This piece joins the slewing reducer to the robot's turret and gives the base seal something to run on. Heights are from the reducer's output face, upward positive.

- **Reducer output:** 97 mm across, twelve M5 on a 72 mm circle. Its fixed housing, 115 mm across, ends at −3. Fixed screw heads on a 132 mm circle reach −9.
- **Seal:** 170 mm shaft size, from −12 to −2.
- **Turret:** a 170 mm recess from −1 to +3, six M6 threads on a 155 mm circle and one 6 mm dowel there. The screws come from below. The space inside is 164 mm across and ends at +12, with 14 mm bosses round the threads. In the middle of its ceiling a 132 × 84 mm opening leads on upward, with room for screw heads.
- **Cable sleeve:** 34 mm, through the middle, three M3 on 45 mm.

It carries 433 N m of tilt and 286 N m of twist at peak. Oil and dust stay on their own sides. 300 a year.

Everything here is round and must run true to the reducer, so it is turned from 6061-T6. The reducer's pilot and the outer land for turret and seal are cut in one chucking.

The middle is a 9 mm web, centred by a 2 mm deep recess on the 97 mm output. Tilt pulls the worst of the twelve M5 with 4 × 433 / (12 × 0.072) = 2.0 kN.

The rim drops below the web and straddles the fixed housing with 1 mm of radial clearance, which keeps the joint low. It is 10 mm thick and stays 2 mm above the fixed screw heads.

The land is 169.9 mm across and 15 mm long: its top centres the turret, and the rest carries the seal. Below the rim only a 2 mm skirt continues, to the seal's full depth. The land is bare aluminium, so its wear under the lip is to be tested.

Six clearance holes and a reamed dowel hole locate the turret in one position.

The part in CadQuery (millimetres):

```python
"""J1 hub. Z points up; z = 0 lies 2 mm below the reducer's output face."""

import math
import cadquery as cq

LEAD = 0.5
CLEAR = {3: 3.4, 4: 4.5, 5: 5.5, 6: 6.6}

# hollow-shaft size 32, ratio 100, 137 N m
GEAR32_BODY = (115, 32.5)  # diameter, length below the seat
GEAR32_OUTPUT = (97, 25, 72, 5)  # diameter, face above the seat, bolt circle, screw
GEAR_SCREWS = 12
OUTPUT_PILOT = 2
J1_SEAL = (170, 190, 10)
HUB_D = J1_SEAL[0]
HUB_PLAY = 0.1
HUB_CIRCLE = 155
HUB_DOWEL = (6, 12)
HUB_WEB, HUB_RIM, HUB_STEPS, HUB_SKIRT = 9, (-5, 5), (59, 68), (2, -10)  # underside and top of the rim; radii; wall and end of the land for the seal
J1_SLEEVE = (34, 31, 92, 54, 45)  # outside, bore, length, flange, its bolt circle


def chamfered(points):
    """A closed outline of (r, z); a third number breaks that corner."""
    out = []
    for before, p, after in zip(points[-1:] + points[:-1], points, points[1:] + points[:1]):
        ends = (before, after) if len(p) > 2 else ()
        out += [tuple(v + (w - v) * p[2] / math.dist(p[:2], q[:2]) for v, w in zip(p[:2], q)) for q in ends] or [p]
    return out


HUB_TOP, HUB_R, HUB_BORE = OUTPUT_PILOT + HUB_WEB, (HUB_D - HUB_PLAY) / 2, GEAR32_BODY[0] / 2 + 1
HUB_STEP = (HUB_TOP + HUB_RIM[1]) / 2
HUB = [(J1_SLEEVE[0] / 2, OUTPUT_PILOT), (GEAR32_OUTPUT[0] / 2, OUTPUT_PILOT), (GEAR32_OUTPUT[0] / 2, 0, LEAD), (HUB_BORE, 0), (HUB_BORE, HUB_RIM[0], LEAD), (HUB_D / 2 - HUB_SKIRT[0], HUB_RIM[0]),
       (HUB_D / 2 - HUB_SKIRT[0], HUB_SKIRT[1], 0.3), (HUB_R, HUB_SKIRT[1], 1), (HUB_R, HUB_RIM[1], LEAD), (HUB_STEPS[1], HUB_RIM[1]), (HUB_STEPS[1], HUB_STEP, LEAD), (HUB_STEPS[0], HUB_STEP),
       (HUB_STEPS[0], HUB_TOP, LEAD), (J1_SLEEVE[0] / 2, HUB_TOP, LEAD)]

# reamed dowel hole with its drill point
ream_r, ream_depth = HUB_DOWEL[0] / 2, HUB_DOWEL[1] / 2
core_r = ream_r - 0.1
dowel = (
    cq.Workplane("XZ", origin=(0, HUB_CIRCLE / 2, HUB_RIM[1]))
    .polyline([(0, 0), (ream_r, 0), (ream_r, -ream_depth), (core_r, -ream_depth),
               (core_r, -ream_depth - 1), (0, -ream_depth - 1 - 0.36 * core_r)])
    .close()
    .revolve(360, (0, 0), (0, 1))
)

result = (
    cq.Workplane("XZ")
    .polyline(chamfered(HUB))
    .close()
    .revolve(360, (0, 0), (0, 1))
    .faces(">Z")
    .workplane(origin=(0, 0, 0))
    # reducer
    .polarArray(GEAR32_OUTPUT[2] / 2, 0, 360, GEAR_SCREWS)
    .hole(CLEAR[GEAR32_OUTPUT[3]])
    # turret
    .polarArray(HUB_CIRCLE / 2, 0, 360, 6)
    .hole(CLEAR[6])
    # sleeve
    .polarArray(J1_SLEEVE[4] / 2, 0, 360, 3)
    .hole(3)
    .cut(dowel)
)
```
